Deck and side walls of a round floor robot, Ø330. Datum: robot's centre on the floor; x left, y rearward, z up.

- Chassis: screws at (±72, −62), (±125, 80), (±92, 108), seats z 60; its rim is at z 21.5.
- Bumper: fills ±89.7° from the front, moves 4, floats 2.4 to each side and yaws 1.5°; lip's inner radius 156.6, underside z 71.4; screw columns at radius 160.3, ±39.5° and ±64°.
- Rear panel: begins at ±128°.
- Lid: Ø303, edge z 73.2, opens 95° on Ø2 pins at (±30, −140, 72.1), knuckles 7 wide; magnet Ø8 x 3 at (−33, 138).
- Button: 31 x 25 at (0, −105); its board's screws at (±23, −105), z 65.8; main switch at (18, −85.5).
- Bin: x ±73, y −6 to 74, tabs to x ±83 at y 34, face round its rear outlet x ±58, to y 75.9; lifts out, must be held rearward.
- Air duct: seals on that face; x ±58, top z 70.3.
- Tyres: tops at (±128, 19), z 68.
- Brush head: its motor and gear case, x 36 to 91, y −54 to −24, rise to z 69.4.
- Drop switches: on pins at (±117.5, −26.8), tops z 65.8; must be held down.

Worst load: 9 N at the open lid's far edge. 150,000 yearly.

Deck, side walls and bin collar are one ABS moulding, so there are no seams between them. The deck is 2 mm thick with 1.2 mm ribs below; its underside at z 71 leaves 3 mm over the tyres.

A ledge at z 70.7 runs under the bumper's lip, and a tongue closes the gap behind each bumper end, so neither opens as the bumper moves straight back. The ledge has gaps, though: four notches round the bumper's columns each leave an opening of about 4 x 12 mm inside the lip. It also reaches only 0.2 mm under the lip, so a sideways float of 2.4 mm opens 2.2 mm on the side away from the knock.

Four cheeks, 6.5 mm wide, flank the lid's knuckles. Two slides form their 2.15 mm holes, and windows in the floor of the trough below them let steel reach the cheeks' undersides.

The lid's front edge dips into a trough whose rear wall stops it at 95°. There 9 N × 291 mm over a heel of about 10 mm becomes some 260 N, so four gussets back that wall.

Two ribs in the collar push the bin rearward. A recess in the rear edge lets a finger under the lid.

The part in CadQuery (millimetres):

```python
"""Top housing."""

import math
import cadquery as cq

WALL = 2
DRAFT = 1
STEEP = 0.6  # draft of tall walls
PILOT = 2.1
BOSS = 5.8
SMALL_PILOT = 1.75
SMALL_BOSS = 4.6
PIN_FREE = 2.15
BODY_R = 165
TOP_Z = 78
HEM_Z = 21.5  # lower edge of the side wall
DECK_R, DECK_Z = 151.5, 73
LEDGE_R, LEDGE_Z = 156.8, 70.7
SIDE_FROM, SEAM = 91.7, 128  # the fixed side walls, in degrees from the front
TONGUE_FROM = 86
TOP_SCREWS = [(s * x, y) for s in (1, -1) for x, y in ((72, -62), (125, 80), (92, 108))]
TOP_SEAT_Z = 60
LID_R = 151.5
LID_EDGE_Z = 73.2
HINGE_X, HINGE_Y, HINGE_Z, LID_OPEN, LID_HEEL = 30, -140, 72.1, 95, 9
CHEEK_R = 2.3
CHEEK_W = 6.5
CHEEK_FOOT = 5
KNUCKLE_W = 7
TROUGH_X = 55.5
TROUGH_Z = 59.2
MAGNET_D = 8
MAGNET_T = 3
MAGNET_AT = (-33, 138)
MAGNET_Z = 68.8
SCOOP_X, SCOOP_R, SCOOP_Z = 17, 143, 67  # it reaches in under the lid
BUTTON_Y, BUTTON_W, BUTTON_L, BUTTON_R = -105, 31, 25, 10.5
KEY_BOARD_Z = 64.2
KEY_SCREW_X = 23
MAIN_SWITCH_AT = (18, 19.5)
BUMPER_ROOM, TONGUE_R = 4.7, 157.5  # room behind the bumper all round, so that it can yaw and float sideways
COLUMN_R, COLUMN_ANGLES = 160.3, (-64, -39.5, 39.5, 64)
SWITCH_T = 5.8
SWITCH_PRESSED = 6.6
WHEEL_D = 68
DROP = 25
PIVOT_Y = -40.5
PIVOT_Z = 38.5
WHEEL_STAGES = [(0.5, 12, 44, 0.35), (0.6, 12, 56, 0.35), (0.8, 14, 50, 0.3)]  # module, pinion, wheel, shift
FIN_R = 26
FIN_T = 3
WELL_ROOF_Z = 60
DROP_SWITCH_X = 117.5
BIN_X = 73
BIN_Y = (-6, 74)
BIN_TOP_Z = 69
BIN_CATCH_Y = 34
BIN_TAB = 10
OUTLET_Y = 75.2
BAY_X = 77.5
BAY_Y = (-7.5, 74.6)
COLLAR_Z = 58
RIB_T, DECK_RIB_Z = 1.2, 66.5
DUCT_X = 58
BOARD_T = 1.6
SIDES = (1, -1)
ARM_L = sum(m * (a + b) / 2 for m, a, b, _ in WHEEL_STAGES)
ARM_UP = math.degrees(math.asin((WHEEL_D / 2 - PIVOT_Z) / ARM_L))
ARM_DOWN = math.degrees(math.asin((WHEEL_D / 2 - DROP - PIVOT_Z) / ARM_L))
SWING = ARM_UP - ARM_DOWN


def sin(a):
    return math.sin(math.radians(a))


def cos(a):
    return math.cos(math.radians(a))


def tan(a):
    return math.tan(math.radians(a))


def bearing(r, a):
    """The point at radius r, a degrees from the front toward the left."""
    return r * sin(a), -r * cos(a)


def skin_r(z):
    """Radius of the side wall at that height."""
    return BODY_R - (z - HEM_Z) * tan(STEEP)


def outline(plane, points):
    """A closed outline through the points; a point in square brackets is the middle of an arc."""
    wire = plane.moveTo(*points[0])
    rest = iter(points[1:])
    for p in rest:
        wire = wire.threePointArc(tuple(p), next(rest)) if isinstance(p, list) else wire.lineTo(*p)
    return wire.close()


def drafted(x0, x1, y0, y1, z0, z1, angle=DRAFT, r=0):
    """The rectangle at z0, extruded to z1 and narrowing by the draft angle."""
    if angle < 0:  # one that widens is built from its wide end
        g = abs(z1 - z0) * tan(-angle)
        return drafted(x0 - g, x1 + g, y0 - g, y1 + g, z1, z0, -angle, r + g if r else 0)
    sketch = cq.Sketch().rect(x1 - x0, y1 - y0)
    if r:
        sketch = sketch.vertices().fillet(r)
    plane = cq.Plane(((x0 + x1) / 2, (y0 + y1) / 2, z0), (1, 0, 0), (0, 0, z1 - z0))
    return cq.Workplane(plane).placeSketch(sketch).extrude(abs(z1 - z0), taper=angle)


def peg(x, y, d, z0, z1, angle=DRAFT):
    """A round boss or hole of diameter d at z0."""
    at, way, height = cq.Vector(x, y, z0), cq.Vector(0, 0, z1 - z0), abs(z1 - z0)
    if angle:
        return cq.Workplane(obj=cq.Solid.makeCone(d / 2, d / 2 - height * tan(angle), height, at, way))
    return cq.Workplane(obj=cq.Solid.makeCylinder(d / 2, height, at, way))


def bore(x, y, d, z0, z1):
    return peg(x, y, d, z0, z1, 0)


def turned(profile, a0=90, a1=450):
    """A profile of (radius, height) revolved about z, all round or between two bearings."""
    solid = outline(cq.Workplane("XZ"), profile).revolve(a1 - a0, (0, 0, 0), (0, 1, 0))
    return solid.rotate((0, 0, 0), (0, 0, 1), a0 - 90)


def across(points, x0, x1, y=0, z=0):
    """An outline of (y, z) extruded along x."""
    return outline(cq.Workplane("YZ", origin=(x0, y, z)), points).extrude(x1 - x0)


def together(*features):
    return cq.Workplane().newObject([solid for feature in features for solid in feature.solids().vals()])


def paired(*features):
    """Features of the left side with their mirror images."""
    solids = together(*features).vals()
    return cq.Workplane().newObject([*solids, *(solid.mirror("YZ") for solid in solids)])


def lead_in(x, y, d, z, way):
    """A chamfer at the mouth of a hole that runs from z in the direction way."""
    return cq.Workplane(obj=cq.Solid.makeCone(d / 2 + 0.3, d / 2 - 0.2, 0.5, cq.Vector(x, y, z), cq.Vector(0, 0, way)))


def pilots(points, z0, z1, d=PILOT):
    return together(*[hole for x, y in points for hole in (bore(x, y, d, z0, z1), lead_in(x, y, d, z0, z1 - z0))])


TROUGH_Y = HINGE_Y + 0.02 - LID_HEEL * cos(LID_OPEN) - (LID_EDGE_Z - HINGE_Z) * sin(LID_OPEN) + (TOP_Z - HINGE_Z + LID_HEEL) * tan(STEEP)
CHEEKS_X = (HINGE_X - KNUCKLE_W / 2 - 0.15 - CHEEK_W, HINGE_X + KNUCKLE_W / 2 + 0.15)
DROP_SWITCH_Y = PIVOT_Y + FIN_R * sin(SWING / 2) + FIN_T / 2 * cos(SWING / 2) + SWITCH_PRESSED
TRIM_SCREWS = [bearing(COLUMN_R, a) for a in COLUMN_ANGLES]
KEY_SCREWS = [(s * KEY_SCREW_X, BUTTON_Y) for s in SIDES]


def rim(wall, inner_r):
    """Section of the side wall with its crest and the dish inside it."""
    return [(BODY_R, HEM_Z), (skin_r(TOP_Z - 0.8), TOP_Z - 0.8), [164.17, TOP_Z - 0.23], (163.6, TOP_Z), (163, TOP_Z), [159.5, 74.5], (154.5, DECK_Z), (inner_r, DECK_Z),
            (inner_r, DECK_Z - WALL), (155, DECK_Z - WALL), (158.5, 71.9), (skin_r(74) - wall, 74), (BODY_R - wall, HEM_Z)]


def rim_room(wall=WALL):
    """All that lies under and inside the middle of the rim's section."""
    return turned([(0, HEM_Z - 1), (skin_r(HEM_Z - 1) - wall + 0.7, HEM_Z - 1), (skin_r(75) - wall + 0.7, 75), (159.5, 73.4), (154.5, DECK_Z - 1), (0, DECK_Z - 1)])


def arc_zone(a0, a1, r0=140):
    """Gives the ends of a length of the side wall their draft."""
    corners = [bearing(r0, a0), bearing(190, a0), bearing(190, a1), bearing(r0, a1)]
    return cq.Workplane(origin=(0, 0, HEM_Z)).polyline(corners).close().extrude(TOP_Z + 1 - HEM_Z, taper=0.55)


def button_block(grow, z0, z1, angle=DRAFT):
    x, y = BUTTON_W / 2 + grow, BUTTON_L / 2 + grow
    return drafted(-x, x, BUTTON_Y - y, BUTTON_Y + y, z0, z1, angle, BUTTON_R + grow)


def bay_opening():
    """For the bin, for its cover's two tabs, and for the face round its outlet."""
    rooms = [(-BAY_X + 0.2, BAY_X - 0.2, BAY_Y[0] + 0.2, BAY_Y[1] - 0.2, 4), (-BIN_X - BIN_TAB - 1, BIN_X + BIN_TAB + 1, BIN_CATCH_Y - 11, BIN_CATCH_Y + 11, 2),
             (-DUCT_X - 1, DUCT_X + 1, BIN_CATCH_Y, OUTLET_Y + 1.4, 1)]
    return together(*[drafted(*room, COLLAR_Z - 1, DECK_Z + 1, -STEEP, r) for *room, r in rooms])


def scoop(grow=0):
    """Room for a finger under the lid's rear edge."""
    r, z, x = SCOOP_R - grow, SCOOP_Z - grow, SCOOP_X + grow
    section = [(r, z), (159.6, z), [161.7, z + 0.9], (162.6, z + 3), (163, TOP_Z + 0.1), (r - 1, TOP_Z + 0.1)]
    width = cq.Workplane("XZ", origin=(0, 170, 0)).polyline([(-x, z), (x, z), (x + 7, TOP_Z + 1), (-x - 7, TOP_Z + 1)]).close().extrude(40)
    return turned(section, 165, 195).intersect(width)


def main_switch_well():
    x, y = MAIN_SWITCH_AT
    return drafted(x - 6, x + 6, BUTTON_Y + y - 3, BUTTON_Y + y + 3, DECK_Z - WALL, DECK_Z, -30, 1.5)


def hinge_zone(behind, z0, z1, angle=DRAFT):
    """The front of deck and lid, as far as so much behind the hinge."""
    return drafted(-BODY_R / 2, BODY_R / 2, -BODY_R, HINGE_Y + behind, z0, z1, angle)


def trough(grow, z0, z1):
    """A drafted block with a round front."""
    x, rear, front, nose = TROUGH_X + grow, TROUGH_Y + 1.6 * grow, HINGE_Y - 5 - grow, -LID_R - 1.4 - grow
    r = (x**2 + (front - nose) ** 2) / (2 * (front - nose))
    return drafted(-x, x, -BODY_R, rear, z0, z1, STEEP).intersect(peg(0, nose + r, 2 * r, z0, z1, STEEP))


def lid_rooms():
    """Where the lid's front edge and its knuckles swing."""
    half = KNUCKLE_W / 2 + 0.25
    return together(trough(0, TOP_Z, TROUGH_Z), paired(drafted(HINGE_X - half, HINGE_X + half, HINGE_Y - 4, HINGE_Y + 3.6, TOP_Z, HINGE_Z - 3.8, STEEP)))


def cheek_windows():
    """The steel that forms the cheeks' undersides rises through these."""
    return paired(*[drafted(x, x + CHEEK_W, HINGE_Y - CHEEK_R - 1, HINGE_Y + 0.3, HINGE_Z - CHEEK_FOOT, 50, -STEEP) for x in CHEEKS_X])


def tongue_zone():
    """The tongue closes the gap behind the bumper's end."""
    return drafted(140, 175, 0, 40, LEDGE_Z, HEM_Z - 1, STEEP).rotate((0, 0, 0), (0, 0, 1), TONGUE_FROM - 90)


under = DECK_Z - WALL
housing = cq.Workplane(origin=(0, 0, under)).circle(DECK_R).extrude(WALL)

# Side walls, closed at the bumper's gaps
side = turned(rim(WALL, 150), 90, SEAM + 2).intersect(arc_zone(SIDE_FROM, SEAM - 0.03))
end = (
    rim_room()
    .intersect(arc_zone(SIDE_FROM, 100))
    .cut(arc_zone(SIDE_FROM + 0.75, 110, 130))
    .cut(peg(0, 0, 2 * TONGUE_R - 3.4, HEM_Z - 1, TOP_Z, STEEP))
)
blade = [(TONGUE_R - WALL, HEM_Z), (TONGUE_R, HEM_Z), (TONGUE_R - 0.5, LEDGE_Z), (153, LEDGE_Z), (153, LEDGE_Z - WALL), (TONGUE_R - WALL - 0.5, LEDGE_Z - WALL)]
tongue = turned(blade, TONGUE_FROM - 1, SIDE_FROM + 0.5).intersect(tongue_zone())
web = turned([(149.5, LEDGE_Z - WALL), (159, LEDGE_Z - WALL), (159, under + 1), (149.5, under + 1)], SIDE_FROM + 0.2, SIDE_FROM + 0.8)
housing = housing.union(paired(side, end, tongue, web))

# Ledge under the bumper's lip
ledge = [(149.7, LEDGE_Z - WALL), (LEDGE_R, LEDGE_Z - WALL), (LEDGE_R, LEDGE_Z), (DECK_R + 0.05, LEDGE_Z), (DECK_R + 0.05, under + 0.5), (149.7, under + 0.5)]
housing = housing.union(turned(ledge, -SIDE_FROM - 0.4, SIDE_FROM + 0.4))
housing = housing.cut(together(*[bore(x, y + 1, 2 * BUMPER_ROOM + 4.4, 66, LEDGE_Z + 0.1) for x, y in TRIM_SCREWS]))  # round the bumper's columns

# The ledge runs on under the hinge, and has a trough for the lid's front edge
housing = (
    housing
    .union(together(
        hinge_zone(5.5, under + 0.5, LEDGE_Z - WALL).intersect(bore(0, 0, 301, 0, TOP_Z)),
        trough(1.5, LEDGE_Z - 1, TROUGH_Z - 1.6).intersect(peg(0, 0, 2 * LEDGE_R - 0.4, LEDGE_Z - 1, 50, STEEP)),
    ))
    .cut(hinge_zone(3.5, LEDGE_Z, TOP_Z, -DRAFT))
    .cut(together(lid_rooms(), cheek_windows()))
)

# Hinge cheeks; the open lid rests against the trough's rear wall
nose = across([(4.5, -2), (4.5, 0.7), (1.2, 2), [-1.15, 2], (-CHEEK_R, 0), (-2, -1.3), (-0.4, -CHEEK_FOOT), (1.5, -CHEEK_FOOT), (1.5, -2)], 0, 50, HINGE_Y, HINGE_Z)
cheeks = [nose.intersect(drafted(x, x + CHEEK_W, -150, -110, HINGE_Z - CHEEK_FOOT, TOP_Z, STEEP)) for x in CHEEKS_X]
pin = cq.Workplane("YZ", origin=(CHEEKS_X[0], HINGE_Y, HINGE_Z)).circle(PIN_FREE / 2).extrude(CHEEKS_X[1] + CHEEK_W - CHEEKS_X[0])
housing = housing.union(paired(*cheeks)).cut(paired(pin))
gusset = across([(1, TROUGH_Z), (3, TROUGH_Z), (16, under + 0.5), (1, under + 0.5)], -HINGE_X, HINGE_X, TROUGH_Y)
housing = housing.union(together(*[gusset.intersect(drafted(x - 0.7, x + 0.7, -BODY_R, BUTTON_Y, under + 0.5, TROUGH_Z, STEEP)) for x in (-15, -5, 5, 15)]))

# Collar of the bin's bay, with two ribs that hold the bin back against its seal
housing = (
    housing
    .union(together(
        drafted(-BAY_X - WALL, BAY_X + WALL, BAY_Y[0] - WALL, BAY_Y[1] + WALL, under, COLLAR_Z, STEEP, 6),
        drafted(-BIN_X - BIN_TAB - 3.4, BIN_X + BIN_TAB + 3.4, BIN_CATCH_Y - 13.2, BIN_CATCH_Y + 13.2, under, COLLAR_Z, STEEP, 2),
    ))
    .cut(together(bay_opening(), drafted(-DUCT_X - 11, DUCT_X + 11, BAY_Y[1] - 2, BAY_Y[1] + 5, COLLAR_Z - 1, under)))
)
stop_y = BIN_Y[0] + (BIN_TOP_Z - COLLAR_Z) * tan(DRAFT) - 0.05
stop = across([(BAY_Y[0] - 0.5, COLLAR_Z), (stop_y, COLLAR_Z), (stop_y - 0.16, COLLAR_Z + 9), (BAY_Y[0] - 0.5, under)], 0, BAY_X)
housing = housing.union(paired(stop.intersect(drafted(40, 41.6, BAY_Y[0] - 2, 0, COLLAR_Z, under, STEEP))))

# Ribs under the deck, which leave room for the brush head's motor to rise
ribs = [*[(x, x + RIB_T, y0, y1) for x, y0, y1 in ((44, -128, -53), (44, -24, BAY_Y[0] - 1), (86, -118, -55), (86, -22.5, 118))],
        *[(x0, x1, y, y + RIB_T) for x0, x1, y in ((-1, 86.6, -22), (44.6, 86.6, -90), (86.6, 132, 66), (BAY_X + 1, 86.6, 5), (BAY_X + 1, 86.6, 60))]]
keeper = (DROP_SWITCH_X - 5, DROP_SWITCH_X + 5, DROP_SWITCH_Y - 2.6, DROP_SWITCH_Y - 2.6 + RIB_T)  # holds a drop switch on its pins
housing = housing.union(paired(*[drafted(*rib, under, DECK_RIB_Z, STEEP) for rib in ribs], drafted(*keeper, under, WELL_ROOF_Z + SWITCH_T + 0.1, STEEP)))

# The finger's room runs on under the lid
housing = housing.union(scoop(1.8).intersect(peg(0, 0, 2 * DECK_R, under + 0.5, COLLAR_Z, STEEP))).cut(scoop())

# Button's guide, main switch's well, bosses and the magnet's seat
housing = (
    housing
    .union(together(
        button_block(1.8, DECK_Z, DECK_Z + 0.7),
        *[peg(x, y, BOSS + 0.4, under, TOP_SEAT_Z) for x, y in TOP_SCREWS],
        *[peg(x, y, SMALL_BOSS + 0.4, under, KEY_BOARD_Z + BOARD_T) for x, y in KEY_SCREWS],
        peg(*MAGNET_AT, MAGNET_D + 3, under, MAGNET_Z),
    ))
    .cut(together(
        button_block(0.3, under, DECK_Z + 2, STEEP),
        pilots(TOP_SCREWS, TOP_SEAT_Z, under - 1),
        pilots(KEY_SCREWS, KEY_BOARD_Z + BOARD_T, under + 0.6, SMALL_PILOT),
        bore(*MAGNET_AT, MAGNET_D + 0.1, MAGNET_Z, MAGNET_Z + MAGNET_T),
        main_switch_well(),
    ))
)

result = housing
```
